In an ice resurfacer, snow rises inside this upright tube, driven by an auger 180 mm across at 1,450 rpm. Measured from its lower end, a bearing plate closes it at 0 and a 27 kg motor with 65 N m peak torque stands on its flange at 1,570 mm; two frame collars bored 200.3 mm hold it at 440 and 760, snow arrives from the rear between 20 and 190, and a spout 170 mm wide inside leaves at the front between 1,357 and 1,550. An 8 mm cross pin through the motor's coupling, 12 mm below the upper end, must be reachable with a punch from outside, and 40 tubes are needed a year for wet snow and wash water.

Wet snow and wash water call for stainless 304. Bought tube would have to be cut in the round; in a flat sheet, all openings are laser-cut first and the sheet is then rolled and welded.

The outside is 200 mm, to slide through the collars. With a 2 mm wall the auger keeps 8 mm of clearance all round.

The rear opening spans 140°, or 188 mm across, and leaves 220° of wall beside it. The front one spans 116°: on this radius that is 170 mm, the spout's width, so there is hardly a ledge to catch snow. The wall that remains there still carries the motor.

Two slots, 14 mm wide and 20 deep, open at the top edge opposite each other; the coupling is turned until its pin lines up with them. The seam runs down the left side, where it crosses none of the openings.

The model, in build123d:

```python
"""Auger casing. Rolled, with the inlet at the rear and the outlet in front; its seam lies on the left."""

import math
from build123d import *

def sin(a):
    return math.sin(math.radians(a))


def cos(a):
    return math.cos(math.radians(a))


def outline(edge, r=0):
    """The face inside an outline, with its corners rounded by r."""
    with BuildSketch() as sketch:
        with BuildLine():
            last, through = edge[0], []
            for item in [*edge[1:], edge[0]]:
                if isinstance(item, list):
                    through = item
                    continue
                if len(through) > 1:
                    Spline(last, *through, item)
                elif through:
                    ThreePointArc(last, through[0], item)
                else:
                    Line(last, item)
                last, through = item, []
        make_face()
        if r:
            fillet(sketch.vertices(), r)
    face = sketch.face()
    return face if face.normal_at().Z > 0 else -face


def plate(edge, t, holes=(), windows=(), r=0, window_r=0):
    """A flat piece, with holes (x, y, d) and windows."""
    with BuildPart() as part:
        extrude(outline(edge, r), t)
        for window in windows:
            extrude(outline(window, window_r), t, mode=Mode.SUBTRACT)
        for x, y, d in holes:
            with Locations((x, y, t)):
                Hole(d / 2)
    return part.part


def pipe(d, wall, length):
    with BuildPart() as part:
        with BuildSketch():
            Circle(d / 2)
            if wall:
                Circle(d / 2 - wall, mode=Mode.SUBTRACT)
        extrude(amount=length)
    return part.part


def sector(r, mid, half, z0, z1):
    """What a window takes out of a shell about z."""
    return Pos(0, 0, z0) * Rot(0, 0, mid) * plate([(0, 0), (r * cos(half), -r * sin(half)), [(r, 0)], (r * cos(half), r * sin(half))], z1 - z0)


def joined(*bodies, less=()):
    with BuildPart() as part:
        for body in bodies:
            add(body)
        for body in less:
            add(body, mode=Mode.SUBTRACT)
    return part.part


SPOUT_Z = (1505, 1700)
CASING_D, CASING_T, CASING_Z = 200, 2, (150, 1720)
CASING_WINDOWS = [(180, 70, 20, 190), (0, 58, SPOUT_Z[0] + 2 - CASING_Z[0], SPOUT_Z[1] - CASING_Z[0])]  # inlet and outlet: middle angle, half angle, z0, z1
CASING_WINDOWS += [(mid, 4, CASING_Z[1] - CASING_Z[0] - 20, CASING_Z[1] - CASING_Z[0]) for mid in (110, 290)]  # a punch reaches the motor's cross pin

result = joined(pipe(CASING_D, CASING_T, CASING_Z[1] - CASING_Z[0]), less=[sector(CASING_D, *window) for window in CASING_WINDOWS])
```
